This insulating wall at the back of a 660 V switchgear cradle holds six live copper terminals. Datum: the cradle's flange face, on the middle pole's lower bar axis.

- Terminals: bars 50 x 20 mm at 0 and ±105 across, 0 and 110 up. Each has ears 76 mm wide, drawn against the wall's front by M6 screws from behind, 32 mm either side.
- Cradle: M6 threads at ±162 across, at heights -12, 70 and 155. Its earthed flanges begin 152 from the middle. Its back is open from the floor, at -237, to the top rail, at 286.
- Bar tips reach 49.5 mm forward. A contact cage 48 wide and 50 high goes over each.
- A shutter slides 51.5 mm forward. Its windows, 58 x 54, face the bars when open and stand 55 lower when shut. Nothing live may then be reachable.
- Fault: 105 kA peak, 21 N per mm between phases. Impulse 8 kV.
- 1,000 a year.

The wall must insulate, stay stiff under about 3 kN on each bar, and carry deep walls on both faces. A thousand a year pays for a mould, so I press it in glass polyester, parted at the wall's front face.

The wall is 10 mm thick. Each bar tip lies in its own spout, 52 mm high, which ends 0.7 mm behind the shutter. The spouts' 5 mm walls also work as ribs against the fault's side forces. Between the two rows lie blind pockets, so the shut shutter's upper windows look onto plastic, and the lower ones stand below the spouts' openings.

The bars and screws need the wall only from -50 to 170. But then the cradle's back stays open for 187 mm below it and 116 mm above it, and even with the shutter shut, a hand can pass there and touch the live bars behind. So two aprons, moulded on flush with the wall's back, carry it from -230 to 275. They leave gaps of 7 mm at the floor and 11 mm under the top rail, within the 12 mm that I allow against fingers. The lower apron is 5 mm thick, as it hangs 180 mm free. The upper one is only 3 mm thick, because the breaker's control contacts come within 5 mm of the wall's back face. The mould's parting steps back to the aprons' front faces. The lower apron also bars the way in from behind for the tie between the cradle's rails, so I ask the cradle's designer to have that tie fitted before the wall.

Behind, two barriers 60 mm deep part the phases. Guards 24 mm deep stand between the outer screws and the earthed flanges, because the straight gap there is only about 9 mm. The material is brittle, so inside corners between walls are rounded 2 to 3.5 mm, and every wall has draft.

The model, in build123d:

```python
"""Terminal base. Each bar tip lies in a spout of its own, and the shut shutter's upper windows before blind pockets; the spouts' walls stiffen the plate against the fault's forces. Aprons close the cradle's back below and above.

The brief's datum lies at x 0, y 416.96, z 240 here; y runs rearward, z up.
"""

from build123d import *

FRAME_T = 3.04
CORNER_R = 2.5
GUARD_R = 2
CLEAR = {3: 3.4, 4: 4.5, 5: 5.5, 6: 6.6, 8: 9, 10: 11}
SIDES = (-1, 1)
CRADLE_BACK = 420
POLE_PITCH = 105
POLES = (-POLE_PITCH, 0, POLE_PITCH)
BAR_W = 50
BAR_T = 20
UPPER_Z = 350
LOWER_Z = 240
EAR_BOLT_X = 32
BARS = [(x, z) for x in POLES for z in (LOWER_Z, UPPER_Z)]
BAR_WINDOW = (BAR_W + 3, BAR_T + 0.8)
MAIN_RISE = UPPER_Z - LOWER_Z
BASE_Y = (407, CRADLE_BACK - FRAME_T)
BASE_BOLT_X = 162
POST_Z = (228, 395)
BASE_BOLT_Z = 310
SHUTTER_Y = 363.5
SHUTTER_T = 2
SHUTTER_TRAVEL = MAIN_RISE / 2
SPOUT_Y, SPOUT_H, SPOUT_WALL, MIDDLE_Z, GUARD_X = SHUTTER_Y + SHUTTER_T + 0.7, 52, 5, LOWER_Z + SHUTTER_TRAVEL, 148
CUT = Mode.SUBTRACT
AXES = {"X": Vector(1, 0, 0), "Y": Vector(0, 1, 0), "Z": Vector(0, 0, 1)}


def rect(u0, u1, v0, v1, r=0):
    return outline((u0, v0, r), (u1, v0, r), (u1, v1, r), (u0, v1, r))


def outline(*corners):
    """A polygon; a corner's third number is its radius."""
    points = [c[:2] for c in corners]
    if sum(a[0] * b[1] - a[1] * b[0] for a, b in zip(points, points[1:] + points[:1])) < 0:
        points.reverse()
    with BuildSketch() as s:
        Polygon(*points, align=None)
        for c in corners:
            if len(c) > 2 and c[2]:
                fillet(s.vertices().sort_by_distance((*c[:2], 0))[0], c[2])
    return s.sketch


def circles(d, *centres):
    with BuildSketch() as s:
        with Locations(*(centres or [(0, 0)])):
            Circle(d / 2)
    return s.sketch


def windows(w, h, *centres, r=0):
    with BuildSketch() as s:
        with Locations(*(centres or [(0, 0)])):
            RectangleRounded(w, h, r) if r else Rectangle(w, h)
    return s.sketch


def pad(axis, start, end, sketch, mode=Mode.ADD, draft=0):
    """Extrudes a sketch of (y, z), (x, z) or (x, y) along X, Y or Z; with draft it narrows toward the end."""
    plane = {"X": Plane.YZ.offset(start), "Y": Plane.XZ.offset(-start), "Z": Plane.XY.offset(start)}[axis]
    extrude(plane * sketch, amount=abs(end - start), dir=AXES[axis] * (1 if end > start else -1), taper=draft, mode=mode)


def inside_corners():
    """The edges at which two faces meet in a sharp hollow."""
    sides = {}
    for face in faces():
        for edge in face.edges():
            sides.setdefault(edge, []).append(face.normal_at(edge @ 0.5))
    return ShapeList(edge for edge, normals in sides.items() if normals[0].cross(normals[-1]).dot(edge % 0.5) < -0.4)


(front, back), reach, side = BASE_Y, SPOUT_H / 2 + SPOUT_WALL, GUARD_X + 3
columns = [(SPOUT_WALL - side, -(POLE_PITCH + SPOUT_WALL) / 2), ((SPOUT_WALL - POLE_PITCH) / 2, (POLE_PITCH - SPOUT_WALL) / 2), ((POLE_PITCH + SPOUT_WALL) / 2, side - SPOUT_WALL)]
rows = [*[(z - SPOUT_H / 2, z + SPOUT_H / 2) for z in (LOWER_Z, UPPER_Z)], (LOWER_Z + reach, UPPER_Z - reach)]
with BuildPart() as p:
    pad("Y", front, back, rect(-172, 172, 10, 515, 6), draft=1)  # from the cradle's floor to its top rail
    pad("Y", front, back - 5, rect(-180, 180, 0, 190), CUT, draft=1)  # leaves the lower apron
    pad("Y", front, back - 3, rect(-180, 180, 410, 525), CUT, draft=1)  # leaves the upper apron, behind the breaker's control contacts
    pad("Y", front, SPOUT_Y, rect(-side, side, LOWER_Z - reach, UPPER_Z + reach, 6), draft=0.6)
    for column in columns:
        for row in rows:
            pad("Y", SPOUT_Y, front, rect(*column, *row, CORNER_R + 1), CUT, draft=0.6)
    fillet(inside_corners(), CORNER_R)
    pad("Y", back, back + 60, windows(6, 190, *[(s * POLE_PITCH / 2, MIDDLE_Z) for s in SIDES], r=2.5), draft=1)  # phase barriers
    pad("Y", back, back + 24, windows(4, 190, *[(s * GUARD_X, MIDDLE_Z) for s in SIDES], r=1.5), draft=1)  # guards between the outer screws and the cradle
    pad("Y", back, back + 20, windows(2 * GUARD_X, 8, (0, MIDDLE_Z)), draft=1)
    fillet(inside_corners(), GUARD_R)
    pad("Y", front, back, windows(*BAR_WINDOW, *BARS, r=1), CUT, draft=1)
    pad("Y", back, front, circles(CLEAR[6], *[(x + s * EAR_BOLT_X, z) for x, z in BARS for s in SIDES], *[(s * BASE_BOLT_X, z) for s in SIDES for z in (*POST_Z, BASE_BOLT_Z)]), CUT, draft=-0.6)

result = p.part
```
